This bracket does two jobs on a workshop trolley: it supports a tray from below and carries one end of the push bar. We build 120 trolleys a year.

Datum is the centre of an upright post, at the level of the tray's underside. The bracket is welded to the post's left side face, which is 75 mm long and 25 mm from the centre plane. The tray covers it from 157 mm behind the post's centre to beyond its front end. A cross rib butts on that front end, 134 mm ahead of the datum.

The push bar is a 32 mm tube. Its end meets the bracket's inner face 315 mm behind the datum, 116 mm up and 136 mm from the centre plane.

A shove of 400 N on the bar is shared by two brackets. Hands and sleeves pass close to the free end.

The bracket starts flat against the post, then has to go outward by 111 mm and upward to the bar. One 5 mm S235 plate, laser cut with two opposite bends, does this without a joint.

The first 291 mm stay straight and 50 mm deep, with a level top edge to support the tray. The first bend begins where the tray ends. It turns the plate out by 52 degrees and the second turns it back, so the bar meets a face parallel to the post. The climb is cut into the flat outline, so no third bend is needed.

Half the shove is 200 N. Acting 111 mm off the straight part, it bends the thin direction with 22 N m. Over 50 x 5²/6 = 208 mm³ that is 106 MPa if the bar gave no help. The climb adds 200 x 141 / 2,083 = 14 MPa in the deep direction, which makes about half of yield in the straight part.

The sloping run decides where the lower edge starts to climb. If it climbed straight from the first bend, at 47 degrees, the run would be only 30 mm wide square to its edges where the climb begins, 171 mm along the slope from the second bend. Across the plate the push is 200 x sin 52° = 158 N, which makes 27 N m over 30 x 5²/6 = 125 mm³, or 216 MPa. Along the plate it is 123 N, 126 mm higher up, which adds 15.5 N m over 750 mm³, or 21 MPa. With no help from the bar that would be 237 MPa, all of the 235 MPa yield.

So the lower edge starts its climb 28 mm further back, and that section is 47 mm wide. Its middle is 168 mm along the slope from the second bend and 130 mm below the bar. The push across the plate makes 26.5 N m over 47 x 5²/6 = 196 mm³, or 135 MPa, and the push along it adds 16 N m over 1,841 mm³, or 9 MPa. That is 144 MPa, some 60% of yield. The run narrows to 33 mm at the second bend, where little of the lever is left. The bracket on the post's other side is this one's mirror image and needs the same edge.

The inside bend radius is 6 mm, a little over the thickness. The free end has 20 mm corners for passing hands, and the front end tapers to 22 mm.

The part in build123d (millimetres):

```python
"""Far handle arm, on the post's left. The origin is the top of the front end, on the face against the post: 134 ahead of the post's centre and 25 to its left. x runs rearward, y up, z outward."""

import math
from build123d import *

ARM_T = 5
ARM_DEPTH = 50
ARM_SPLAY = 52
ARM_BEND_R = 6
ARM_RIB_L, ARM_SLOPE_L, ARM_TOP_L, ARM_RISE = 291, 132, 88, 141
ARM_CLIMB_LAG = 28  # the lower edge starts its climb so far behind the first bend, to keep the sloping run 47 wide there


def outline(*corners):
    """A polygon; a corner's third number is its radius."""
    with BuildSketch() as sketch:
        with BuildLine():
            Polyline([c[:2] for c in corners], close=True)
        make_face()
        for x, y, radius in (c for c in corners if len(c) > 2):
            fillet(sketch.vertices().sort_by_distance((x, y, 0))[0], radius)
    face = sketch.sketch.face()
    return face if face.normal_at().Z > 0 else -face


def k_factor(thickness, radius):
    return 0.38 if radius <= thickness else 0.43 if radius <= 3 * thickness else 0.5


def allowance(thickness, angle, radius):
    return math.radians(abs(angle)) * (radius + k_factor(thickness, radius) * thickness)


def leg_places(thickness, bends):
    """Where the flat blank lies for each leg of a folded piece. A bend is (x of its start, angle, inside radius)."""
    places = [Location()]
    for x, angle, radius in bends:
        centre = thickness + radius if angle > 0 else -radius
        places.append(places[-1] * Pos(x, 0, centre) * Rot(0, -angle, 0) * Pos(-x - allowance(thickness, angle, radius), 0, -centre))
    return places


def folded(blank, thickness, bends):
    box = blank.bounding_box()
    starts = [box.min.X] + [x + allowance(thickness, angle, radius) for x, angle, radius in bends]

    def between(x0, x1):
        return (blank & Face.make_rect(x1 - x0, box.size.Y + 2, Plane(((x0 + x1) / 2, box.center().Y, 0)))).faces()

    with BuildPart() as part:
        for place, start, (x, angle, radius) in zip(leg_places(thickness, bends), starts, [*bends, (box.max.X, 0, 0)]):
            plane = Plane(place)
            for face in between(start, x):
                extrude(place * face, thickness, dir=plane.z_dir)
            if angle:
                zone = between(x, x + allowance(thickness, angle, radius))[0].bounding_box()
                edge = Face.make_rect(zone.size.Y, thickness, Plane.YZ.shift_origin((0, zone.center().Y, thickness / 2)).offset(x))
                axis = Axis(plane.from_local_coords((x, 0, thickness + radius if angle > 0 else -radius)), plane.y_dir * (-1 if angle > 0 else 1))
                revolve(place * edge, axis, abs(angle))
    return part.part


def handle_arm_flat(side):
    """A rib under the tray that splays outward and rises to the push bar; x runs rearward, y is up on side 1."""
    bend = allowance(ARM_T, ARM_SPLAY, ARM_BEND_R)
    slope, knee = ARM_RIB_L + bend, ARM_RIB_L + bend + ARM_SLOPE_L
    end = knee + bend + ARM_TOP_L
    corners = [(0, 0), (0, -22), (55, -ARM_DEPTH), (slope + ARM_CLIMB_LAG, -ARM_DEPTH), (knee, ARM_RISE - ARM_DEPTH), (end, ARM_RISE - ARM_DEPTH, 20), (end, ARM_RISE, 20), (knee, ARM_RISE), (slope + 6, 0)]
    return outline(*((x, side * y, *r) for x, y, *r in corners)), ARM_T, [(ARM_RIB_L, ARM_SPLAY, ARM_BEND_R), (knee, -ARM_SPLAY, ARM_BEND_R)]


result = folded(*handle_arm_flat(1))
```
